The electrics of a wafer dryer sit in a compartment at the top of its welded frame. Two members on each side, one above the other, run from front post to rear post there.

- Posts: upright 30 x 30 x 3 mm 304 tube, 495.9 mm apart, face to face. Positions below are from the front post.
- Lower pair: a plate with 9 kg of electrics lies on top, held by M5 screws at 66 and 436 mm. On the left, a wiring duct is held to the inner face by an M4 screw at 328 mm.
- Upper pair: the top cover uses the same M5 positions. Each 11 kg polypropylene side skin hangs against the outer face from two M5 screws, put in from inside the cabinet at 36 and 466 mm. The skin's centre of mass lies at 196 mm.
- The skins grow 0.15 mm per metre and kelvin; allow for 10 K.
- 160 a year, preferably of one kind.

Four places with different duties could mean several drawings. I put every hole into one rail instead, so any rail fits any place.

It is 30 x 30 x 3 mm 304 tube like the posts, sawn square to 495.9 mm and welded between them. The loads are small: a side skin's centre of mass lies 270 mm ahead of its rear screw, so the front screw carries 11 x 9.81 x 270 / 430 = 68 N and the rear one 40 N. The wall matters more for threads, as 3 mm gives M5 nearly four turns.

The side screws pass right through the tube in 6.6 mm holes. Between the two screws, 430 mm apart, the skin grows 0.43 x 0.15 x 10 = 0.6 mm. Holes of 5.5 mm would allow only 0.5 mm in all. These allow 1.6 mm, and the rest takes up welding error.

The side holes lie 30 mm along the rail from the M5 threads in its top, so the screws don't meet inside. The M4 hole for the duct goes through both walls.

CAD program (FreeCAD, mm):

```python
"""Top rail."""

import math
import FreeCAD as App
import Part
from FreeCAD import Vector


def sin(angle):
    return math.sin(math.radians(angle))


DEPTH = 760
CHAMBER_H = 530
TILT = 10  # the cabinet's front leans back below this compartment, which sets the front post's place
SKIN = 10
STEP_Y = CHAMBER_H * sin(TILT)
BROW_Y = 2 * STEP_Y
INNER_Y = DEPTH - SKIN
TUBE, TUBE_WALL, TUBE_R = 30, 3, 4
BAY_FRONT = SKIN + TUBE
BAY_REAR = INNER_Y - TUBE
TOP_RAIL_Y = BROW_Y + BAY_FRONT
TOP_SCREWS = (290, 660)
SIDE_SCREWS, SIDE_HOLE = (260, 690), 6.6  # each side hangs from these two screws in one top rail, and grows downward from them
DUCT_Y = (374, 552)
POWER_RISER_Y = DUCT_Y[1]


def drill(shape, places, direction, d, depth):
    return shape.cut([Part.makeCylinder(d / 2, depth, place, direction) for place in places])


def make_bar(width, radius, length):
    """Square bar along z with rounded corners."""
    bar = Part.makeBox(width, width, length, Vector(-width / 2, -width / 2, 0))
    return bar.makeFillet(radius, [e for e in bar.Edges if e.BoundBox.ZLength > length / 2])


def make_frame_tube(length, across=(), top=(), across_d=4):
    """Square tube along z; M5 in the wall at +y (top); holes across along x."""
    tube = make_bar(TUBE, TUBE_R, length).cut(make_bar(TUBE - 2 * TUBE_WALL, TUBE_R - TUBE_WALL, length))
    if top:
        tube = drill(tube, [Vector(0, TUBE / 2, z) for z in top], Vector(0, -1, 0), 5, TUBE / 2)
    if across:
        tube = drill(tube, [Vector(TUBE / 2, 0, z) for z in across], Vector(-1, 0, 0), across_d, TUBE)
    return tube


rail = make_frame_tube(BAY_REAR - TOP_RAIL_Y, top=[y - TOP_RAIL_Y for y in TOP_SCREWS], across=[POWER_RISER_Y - TOP_RAIL_Y])
rail = drill(rail, [Vector(TUBE / 2, 0, y - TOP_RAIL_Y) for y in SIDE_SCREWS], Vector(-1, 0, 0), SIDE_HOLE, TUBE)

result = rail
Part.show(result)
```
